Where a robot's cables leave its hollow turning axis, a clamp must hold them exactly on that axis, 265 mm above the turret's top face. The clamp is a bought one, with two M6 screws 54 mm apart and its cable centre 30 mm from its mounting face. The post that carries it stands on two M8 threads in the turret's top, 62 mm in front of the axis and 70 and 115 mm to one side. A cable opening of 53 mm radius surrounds the axis and must stay free. The cables may pull with 100 N. One for each robot makes 100 a year.

The foot has to stand beside the opening while the clamp sits over it, so the post leans. I cut it from 6 mm S235 as one crooked web with a folded foot, then tap, tumble and powder-coat it.

The web's rear face lies 30 mm in front of the axis, which puts the clamped cables right on it. The foot is 85 mm wide and 48 long, and its nearest corner is 58 mm from the axis, 5 mm clear of the opening. Above 150 mm the web slants across to the clamp's two M6 threads. At 6 mm the sheet gives them a full diameter of thread, so no nuts are needed.

A pull of 100 N square to the web makes 26.5 Nm at the foot. Across the two 9 mm holes 67 mm of plate remain: 26,500 / 402 = 66 MPa.

The part in OpenSCAD (millimetres):

```openscad
/* Cable post, drawn lying on its web's rear face: z = 0 is that face, 30 mm in front of the turning axis, and z runs forward.
y is the height above the turret's top face, x = 0 is level with the axis, and the foot stands on the side of -x. */

$fn = 96;
eps = 1;

CLAMP_RISE = 30;
CLAMP_HOLE = 27;
CLAMP_THREAD = 6;
TURRET_TOP = 375;
POST_X = -CLAMP_RISE;
POST_Z = 640;
CLEAR = 9;  // clearance hole of an M8 screw

POST_SCREWS = [for (y = [70, 115]) [POST_X - 32, y]];
POST_H = POST_Z - TURRET_TOP;

t = 6;
leg = 48;
x0 = -135;
x1 = -50;
inner = 1.5 * t;
outer = 2.5 * t;

// Corners (u, v, radius), anticlockwise
web = [
    [x0, outer, 0],
    [x1, outer, 0],
    [x1, 150, 30],
    [38, POST_H - 25, 8],
    [38, POST_H + 18, 8],
    [-55, POST_H + 18, 8],
    [x0, 150, 30]
];
side = [
    [outer + 1, 0, 0],
    [outer + 1, t, 0],
    [t, t, inner],
    [t, leg, 0],
    [0, leg, 0],
    [0, 0, outer]
];

function spot(c) = [c[0], c[1]];
function unit(v) = v / norm(v);

// The points of a corner at p, between directions a and b, rounded by r
function bend(p, a, b, r) =
    r == 0 ? [p] :
    let (
        turn = atan2(cross(a, b), a * b),
        way = sign(turn),
        heading = atan2(a[1], a[0]),
        centre = p - a * r * tan(abs(turn) / 2) + way * r * [-a[1], a[0]],
        steps = ceil($fn * abs(turn) / 360)
    )
    [for (i = [0 : steps])
        let (h = heading + turn * i / steps)
        centre + way * r * [sin(h), -cos(h)]];

// A closed line through corners (u, v, radius), anticlockwise
function outline(corners) =
    let (n = len(corners))
    [for (k = [0 : n - 1])
        let (
            p = spot(corners[k]),
            a = unit(p - spot(corners[(k + n - 1) % n])),
            b = unit(spot(corners[(k + 1) % n]) - p)
        )
        each bend(p, a, b, corners[k][2])];

module foot() {
    translate([x0, 0, 0])
        rotate([90, 0, 90])
            linear_extrude(x1 - x0)
                polygon(outline(side));
}

difference() {
    union() {
        linear_extrude(t)
            polygon(outline(web));
        foot();
    }

    // Screw holes in the foot
    for (s = POST_SCREWS)
        translate([-s[1], -eps, POST_X - s[0]])
            rotate([-90, 0, 0])
                cylinder(d = CLEAR, h = t + 2 * eps);

    // Tapped holes for the clamp
    for (k = [-1, 1])
        translate([CLAMP_HOLE * k, POST_H, -eps])
            cylinder(d = CLAMP_THREAD, h = t + 2 * eps);
}
```
